This wall parts the two stages of a vane pump, 40 mm from each other in one iron bore, and leads the gas from the first to the second. Seen from the first stage, with angles counter-clockwise from level about the bore's axis, its 253.5 mm seat ends at a 250 mm shoulder on the first stage's side; a 10 mm pin reaches in to radius 121 at 72°, 8 mm from mid-thickness toward the second stage, and an oil hole opens at 120° in mid-thickness; a 55 mm shaft with a 55 x 72 x 7 mm lip seal passes 26 mm off centre at 150°, where rotors of 198 and 202 mm, turning clockwise, nearly touch the bore. Oil between the first rotor's vanes must drain from 35 mm off the shaft's axis, the second stage may stand 0.1 MPa above the first, and 500 walls are needed a year.

Gas must leave the first stage just before the sealing line at 150° and enter the second just after it. One notch therefore opens to the first stage from 170 to 210°, the other to the second from 82 to 125°. A groove in the rim, 20 mm wide and 34 mm deep, joins them and also catches the oil from the hole at 120°. These passages are cored in an iron casting, since they turn inside the wall.

The pressure, 0.1 MPa on a 250 mm circle, pushes with 4.9 kN toward the shoulder. The rim has 0.06 mm of interference. Cooled by 98 K in dry ice it shrinks by 0.26 mm, and slides in with 0.2 mm to spare.

A keyway passes over the pin and sets the angle. It stops 6 mm short of the second stage's face, so it opens no path between the stages.

The lip seal sits in a 72 mm seat, 10 mm deep, on the second stage's side. A groove 7 mm wide and 3 mm deep drains the vanes' room into the first notch.

CAD program (CadQuery, mm):

```python
"""Middle wall. It goes in chilled, and its keyway slides over the wall pin"""

from math import cos, radians, sin, tan
import cadquery as cq

WALL = 10
BORE_D, ROTOR_D = 250, 198
LOW_BORE_D, WALL_SEAT_D = 254, 253.5  # the middle wall passes the low stage's bore, and stops on the end of the high stage's
OFFSET, SEAL_ANGLE = (BORE_D - ROTOR_D) / 2, 150
LOW_ROTOR_D = LOW_BORE_D - 2 * OFFSET
MIDDLE_L = 40
MIDDLE_PRESS = 0.06
TRANSFER_W, TRANSFER_DEPTH = 20, 32
TRANSFER_IN, TRANSFER_OUT = (170, 210), (82, 125)
SLOT_VENT_W, SLOT_VENT, SLOT_VENT_R = 6, 3, 35  # a groove cast in the middle wall's face: width, depth and inner end
WALL_PIN_D, WALL_PIN_L, WALL_PIN_ANGLE, WALL_PIN_AT = 10, 45, 72, -8
WALL_BOSS_R = 166
WALL_KEYWAY_R, WALL_KEYWAY_END = WALL_BOSS_R - WALL_PIN_L - 0.5, WALL_PIN_AT - 1
LIP_BORE = 55
LIP_D = 72
WALL_LIP_SEAT = 10
SHAFT_HOLE_D, LEAD_IN, EDGE = LIP_BORE + 0.5, 1.5, 1


def polar(r, angle, centre=(0, 0)):
    return centre[0] + r * cos(radians(angle)), centre[1] + r * sin(radians(angle))


def radial(angle, z=0, centre=(0, 0)):
    """A plane through a piece's axis that looks outward at that angle."""
    return cq.Plane(origin=(*centre, z), xDir=(0, 0, 1), normal=(*polar(1, angle), 0))


HUB = polar(OFFSET, SEAL_ANGLE)


def sector(r, start, end):
    return [(0, 0), *(polar(r, start + (end - start) * k / 4) for k in range(5))]


def turned(profile, centre=(0, 0)):
    """A profile of (radius, height) revolved about the vertical axis through the centre."""
    return cq.Workplane("XZ", origin=(*centre, 0)).polyline(profile).close().revolve(360, (0, 0, 0), (0, 1, 0))


def lead_in(r, z):
    """The chamfer of 30 degrees at the upper mouth of a bore."""
    return [(r, z - LEAD_IN), (r + LEAD_IN * tan(radians(30)), z)]


def transfer_core():
    """Gas leaves the high stage by one notch, follows the groove in the middle wall's rim and enters the low stage by the other.
    The oil from the hole at 120 degrees gives up its air in the groove, and runs down it into the high stage"""
    rim = BORE_D / 2 + 15
    ways = [((TRANSFER_OUT[0], TRANSFER_IN[1]), (0, 0), BORE_D / 2 - TRANSFER_DEPTH, -TRANSFER_W / 2, TRANSFER_W / 2, 2),
            (TRANSFER_IN, HUB, ROTOR_D / 2 - 3, 1 - TRANSFER_W / 2, MIDDLE_L - 8, 0), (TRANSFER_OUT, HUB, LOW_ROTOR_D / 2 - 3, 8 - MIDDLE_L, TRANSFER_W / 2 - 1, 0)]
    core = cq.Workplane("XY")
    for (start, end), centre, r, z0, z1, short in ways:
        plan = cq.Workplane("XY", origin=(0, 0, z0))
        way = (
            plan.polyline(sector(BORE_D, start + short, end - short)).close().extrude(z1 - z0)
            .intersect(plan.circle(rim - short).extrude(z1 - z0))
            .cut(plan.center(*centre).circle(r).extrude(z1 - z0))
            .edges("|Z").fillet(4)
            .faces("|Z").edges().fillet(3)
        )
        core = core.union(way) if core.solids().size() else way
    return core


def middle_wall_bore():
    """The seat of the seal between the stages, and the shaft hole"""
    half, floor = MIDDLE_L / 2, WALL_LIP_SEAT - MIDDLE_L / 2
    return [(LIP_D / 2 + EDGE, -half), (LIP_D / 2, LEAD_IN - half), (LIP_D / 2, floor), (SHAFT_HOLE_D / 2, floor), *lead_in(SHAFT_HOLE_D / 2, half)]


def slot_vent():
    """The room between the high vanes drains by this groove into the transfer notch"""
    middle = polar((SLOT_VENT_R + ROTOR_D / 2) / 2, TRANSFER_IN[1], HUB)
    return (
        cq.Workplane("XY", origin=(*middle, MIDDLE_L / 2 - SLOT_VENT))
        .slot2D(ROTOR_D / 2 - SLOT_VENT_R + SLOT_VENT_W, SLOT_VENT_W, TRANSFER_IN[1])
        .extrude(WALL, taper=-10)
        .faces("<Z").edges().fillet(2)
    )


r, half = (WALL_SEAT_D + MIDDLE_PRESS) / 2, MIDDLE_L / 2
keyway = (
    cq.Workplane(radial(WALL_PIN_ANGLE, WALL_KEYWAY_END + half))
    .workplane(offset=WALL_KEYWAY_R)
    .slot2D(MIDDLE_L + WALL_PIN_D, WALL_PIN_D)
    .extrude(WALL)
)

result = (
    turned([(0, -half), (r, -half), (r, half - EDGE), (r - 0.4, half), (0, half)])
    .cut(transfer_core())
    .cut(turned([(0, -half), *middle_wall_bore(), (0, half)], HUB))
    .cut(keyway)
    .cut(slot_vent())
)
```
